The lever of a hand ratchet needs a firm resting point that the user can push past to release the load. Two equal springs, stacked under one screw, give it. Datum: axis of the M4 screw and the upper spring's top face there.

- Ledges: 35 mm ahead, 1.4 mm up, from 6.8 to 13.2 mm either side of the middle. The pair presses up on them with 34 N in all.
- Lever dowel: 4 × 20 mm, lying across the springs 41.3 mm ahead. At full release it pushes them down 3.8 mm.
- A detent 12 mm wide swings through the middle, from about 27 mm ahead of the screw outward.
- Screw head 7.6 mm across.
- The detent's own leaf spring, 0.5 mm thick, under the same screw, between the seat and the upper spring.
- 8,000 a year.

The spring must reach the dowel on both sides of a moving detent, so it is a fork. It is cut by laser from 0.8 mm hard strip and bent once by 5.5°, measured free, on a 15 mm radius. With a bend of 2.5° it would only touch the ledges and not press on them. The pair gives about 21 N/mm there, so 34 N takes 1.6 mm, or 3° more over the 30.5 mm from the bend. The ledges take up that 1.6 mm as the screw is tightened. Two thin leaves stand the 3.8 mm of travel with less stress than one thick leaf of the same stiffness.

The gap is 13 mm wide, 0.5 mm clear of the detent on each side. The fingers are 3.3 mm wide and end 43.5 mm ahead, just past the dowel. Toward the screw the gap narrows in a long vee with a 2 mm round end, so the metal widens as the bending moment grows and the leaf bends evenly.

I estimate 780 MPa in the fingers and 1,130 MPa at the edge of the screw head, against about 1,400 for the strip. That second figure needs a life test.

The part in OpenSCAD (millimetres):

```openscad
// Rest spring, drawn free; in the tool the ledges hold it lower.

$fn = 96;

CROSS_PIN_D = 4;
LEVER_PIN = [116, -14];  // y, z
LEAN = 22;
LEAF_SEAT = -18;
LEAF_SCREW_Y = 167.5;
LEAF_HOLE = 4.5;
LEAF_TAIL = 5;
LEAF_FLAT = 4.5;
LEAF_BEND_R = 15;
LEAF_THICK = 0.5;
REST_THICK = 0.8;
REST_REACH = 43.5;
REST_WIDTHS = [15.6, 19.6];
REST_GAP = 13;
REST_FINGERS = 18;
// the gap runs out toward the screw, so that the leaf bends evenly
REST_VEE = 24;
REST_VEE_R = 2;
REST_BLEND_R = 40;
TRIP_AT = [9.8, 3];
RESTING = LEVER_PIN + [[cos(LEAN), sin(LEAN)], [-sin(LEAN), cos(LEAN)]] * TRIP_AT - [0, CROSS_PIN_D / 2];
REST_PLACE = [LEAF_SCREW_Y, LEAF_SEAT - LEAF_THICK];
LEDGE_AHEAD = 35;  // from the screw
REST_PRELOAD = 1.6;  // how far the ledges press the spring down
// the slope up to the lever's dowel, and the preload on top
REST_BEND = atan2(RESTING[1] - REST_PLACE[1], REST_PLACE[0] - LEAF_FLAT - RESTING[0])
    + atan2(REST_PRELOAD, LEDGE_AHEAD - LEAF_FLAT);

function arc(centre, r, start, end, steps = 16) =
    [for (i = [0:steps]) let (a = start + (end - start) * i / steps) centre + r * [cos(a), sin(a)]];

// An outline from its right half.
function both_sides(half) =
    concat(half, [for (i = [len(half) - 1:-1:0]) if (half[i][0] != 0) [-half[i][0], half[i][1]]]);

// Two tapered fingers that pass the detent on each side.
module rest_outline() {
    root = REST_WIDTHS[0] / 2;
    tip = REST_WIDTHS[1] / 2;
    fork = REST_FINGERS - REST_REACH;
    vee = atan2(REST_GAP / 2, REST_VEE);  // half the angle of the vee
    polygon(both_sides(concat(
        arc([0, fork + REST_VEE - REST_VEE_R / sin(vee)], REST_VEE_R, 90, vee),
        arc([REST_GAP / 2 - REST_BLEND_R, fork - REST_BLEND_R * tan(vee / 2)], REST_BLEND_R, vee, 0),
        [[REST_GAP / 2, -REST_REACH], [tip, -REST_REACH], [tip, fork + 3],
         [root, 0], [LEAF_TAIL, LEAF_TAIL]]
    )));
}

// The bent strip from the side, y along x and z along y.
module leaf_profile(thick, angle) {
    centre = [-LEAF_FLAT + (LEAF_BEND_R + thick / 2) * tan(angle / 2), LEAF_BEND_R];
    lower = arc(centre, LEAF_BEND_R + thick, -90, -90 - angle, 6);
    upper = arc(centre, LEAF_BEND_R, -90 - angle, -90, 6);
    run = 50 * [-cos(angle), sin(angle)];
    polygon(concat(
        [[2 * LEAF_TAIL, -thick]],
        lower,
        [lower[len(lower) - 1] + run, upper[0] + run],
        upper,
        [[2 * LEAF_TAIL, 0]]
    ));
}

module leaf(thick, angle) {
    difference() {
        intersection() {
            rotate([90, 0, 90])
                linear_extrude(height = 2 * REST_WIDTHS[1], center = true)
                    leaf_profile(thick, angle);
            linear_extrude(height = 20, center = true)
                rest_outline();
        }
        cylinder(d = LEAF_HOLE, h = 4 * thick, center = true);
    }
}

leaf(REST_THICK, REST_BEND);
```
